- Roof of a drone's eight-sided electronics bay. It ties eight arm roots together and carries packs and avionics.
- Datum: hub centre, +y to the rear, mm.
- Arm roots at 22.5° + 45° steps, 36 wide: M4 threads at radii 176 and 204, 13.5 either side.
- M4 spacers at x ±57 and ±107, y ±75.
- Eight wall panels, up to 2 mm thick, 196 out, from 0° in 45° steps: two 16 mm tabs each, 35 either side.
- Dome: four 7.1 mm press-in posts at radius 200, on the diagonals; its seal covers radii 187 to 194.
- Pack sockets at (±11, -128): 32 x 16, long side along y, keyed end rearward at x = 11, forward at x = -11; screws 44 apart.
- Grommets: 20 at (0, 108), 16 at (0, -176). Avionics hatch: press nuts, 4.2 holes, 56 x 160.
- A 136 mm round board below must lift out, once a hand has pulled its eight motor plugs, which lie in line with the arms at radii 68 to 82; leg screws round (±98.6, ±130), on 21 mm squares, need a key.
- Each arm pushes inward with 1 kN. 150 a year.

Everything here is a hole in a flat sheet, so the plate is laser cut from 1.9 mm 6061 and anodised black. At a root's screw row, 1 kN over (36 - 9) x 1.9 mm gives about 20 MPa.

The outline is an octagon 424 mm across flats, its corners trimmed to a 432 mm circle, which leaves metal outside the panel slots. A 144 mm opening lets the board out with 4 mm all round. Windows of 31 mm square give a key its way to the leg screws, the two of 64 x 116 mm let a hand in to the motor plugs, and the other large windows take out weight. All of them stay inside radius 187, so the dome's seal lies on unbroken metal.

Panel slots have 0.2 mm of play, and the socket windows 0.4 mm. The sockets' keyed corners are cut into their windows, so neither can be fitted the wrong way round. Rim, windows and slots get a 0.3 mm chamfer on both faces, because hands and leads meet those edges; round holes stay as cut.

The part in CadQuery (millimetres):

```python
"""Upper plate."""

import math
import cadquery as cq

PLATE_T = 2.28
UPPER_T = 1.9
PANEL_T = 2
CLEAR = {3: 3.4, 4: 4.5, 5: 5.5}
EDGE_BREAK = 0.3  # on cut edges that a hand meets
ARMS = 8
AZIMUTHS = [22.5 + 360 / ARMS * k for k in range(ARMS)]
ARM_Z = 390
FOLD_R = 221  # along the arm, from the centre to its hinge pin
HUB_R = 216
HUB_FLAT = 212
HUB_GAP = 50
FLOOR_Z = ARM_Z - HUB_GAP / 2
BELLY_Z = FLOOR_Z - PLATE_T
PANEL_R = 196
TAB_W, TAB_AT, TAB_PLAY = 16, 35, 0.2
SPACER_AT = [(sx * x, sy * 75) for sx in (1, -1) for x in (57, 107) for sy in (1, -1)]
RISER_HOLE = 20
UPPER_GROMMET = (0, 108)
AERIAL_AT = (0, -176)
COAX_HOLE = 16
EAR_AT = 200
DOME_POST_D = 7.1
PACK_X = 82
INLET_X, INLET_Y = 11, -128
INLET = (32, 16)
INLET_SCREWS = 44
INLETS = [cq.Location((side * INLET_X, INLET_Y, 0), (0, 0, side * 90)) for side in (1, -1)]  # the left one is turned round, which puts two like packs in series
HATCH_SCREWS = (56, 160)
CLINCH_HOLE = 4.2
BOARD_R = 68
ROOT_SCREWS = [(x, y) for x in (-45, -17) for y in (13.5, -13.5)]
LEG_Y = 130
SPLAY = 16
TRACK = 396
SKID_Z = 16


def leg_x(z):
    return TRACK / 2 - (z - SKID_Z) * math.tan(math.radians(SPLAY))


CUP_SCREWS = 10.5


def hub_outline():
    """What both hub plates share: the outline, the panels' slots and the holes for root blocks and spacers."""
    octagon = cq.Workplane("XY").polygon(ARMS, 2 * HUB_FLAT / math.cos(math.pi / ARMS)).extrude(UPPER_T)
    plate = cq.Workplane("XY").circle(HUB_R).extrude(UPPER_T).intersect(octagon)
    slots = (
        cq.Workplane("XY")
        .pushPoints([(PANEL_R, TAB_AT), (PANEL_R, -TAB_AT)])
        .rect(PANEL_T + TAB_PLAY, TAB_W + TAB_PLAY)
        .extrude(UPPER_T)
    )
    screws = (
        cq.Workplane("XY")
        .pushPoints([(FOLD_R + x, y) for x, y in ROOT_SCREWS])
        .circle(CLEAR[4] / 2)
        .extrude(UPPER_T)
    )
    for k, azimuth in enumerate(AZIMUTHS):
        plate = plate.cut(slots.rotate((0, 0, 0), (0, 0, 1), 360 / ARMS * k))
        plate = plate.cut(screws.rotate((0, 0, 0), (0, 0, 1), azimuth))
    return plate.pushPoints(SPACER_AT).circle(CLEAR[4] / 2).cutBlind(UPPER_T)


def keyed(wide, thick):
    """A two-pole connector's outline, with the end toward +x chamfered as its key."""
    x, y, key = wide / 2, thick / 2, 0.3 * thick
    return cq.Workplane("XY").polyline(
        [(-x, -y), (x - key, -y), (x, -y + key), (x, y - key), (x - key, y), (-x, y)]
    ).close()


def inlet_cutout():
    """The keyed window and the screw holes of a panel socket, which fits one way round only."""
    return (
        keyed(INLET[0] + 0.4, INLET[1] + 0.4)
        .extrude(UPPER_T)
        .pushPoints([(-INLET_SCREWS / 2, 0), (INLET_SCREWS / 2, 0)])
        .circle(CLEAR[3] / 2)
        .extrude(UPPER_T)
    )


def window(points, wide, high, radius):
    """Cutters for round-cornered windows centred on the points."""
    return (
        cq.Workplane("XY")
        .pushPoints(points)
        .rect(wide, high)
        .extrude(UPPER_T)
        .edges("|Z")
        .fillet(radius)
    )


def open_edges(plate):
    """On both faces of a hub plate: its rim, its windows and the slots that the panels' tabs enter. Round holes stay as cut."""
    return plate.faces("<Z or >Z").wires().filter(lambda wire: len(wire.Edges()) > 1).edges()


plate = (
    hub_outline()
    .polarArray(EAR_AT, 45, 360, 4)
    .circle(DOME_POST_D / 2)
    .cutBlind(UPPER_T)
    .pushPoints([(0, 0)])
    .circle(BOARD_R + 4)  # with hatch and trays off, the board comes out here
    .cutBlind(UPPER_T)
    .rarray(*HATCH_SCREWS, 2, 2)
    .circle(CLINCH_HOLE / 2)
    .cutBlind(UPPER_T)
    .pushPoints([UPPER_GROMMET])
    .circle(RISER_HOLE / 2)
    .cutBlind(UPPER_T)
)
for inlet in INLETS:
    plate = plate.cut(inlet_cutout().val().moved(inlet))

leg_at = leg_x(BELLY_Z)
plate = (
    plate.pushPoints([AERIAL_AT])
    .circle(COAX_HOLE / 2)
    .cutBlind(UPPER_T)
    # windows inside the dome's gasket; these two open the motor plugs to a hand once the trays are off
    .cut(window([(-PACK_X, 0), (PACK_X, 0)], 64, 116, 14))
    .cut(window([(0, 152)], 80, 44, 14))
    .cut(window([(-150, 0), (150, 0)], 36, 70, 14))
    .cut(window([(48, -122), (-48, -122), (56, 114), (-56, 114)], 32, 40, 12))
    # a key reaches the leg sockets' screws
    .cut(
        window(
            [(sx * leg_at, sy * LEG_Y) for sx in (1, -1) for sy in (1, -1)],
            2 * CUP_SCREWS + 10,
            2 * CUP_SCREWS + 10,
            5,
        )
    )
)

result = open_edges(plate).chamfer(EDGE_BREAK)
```
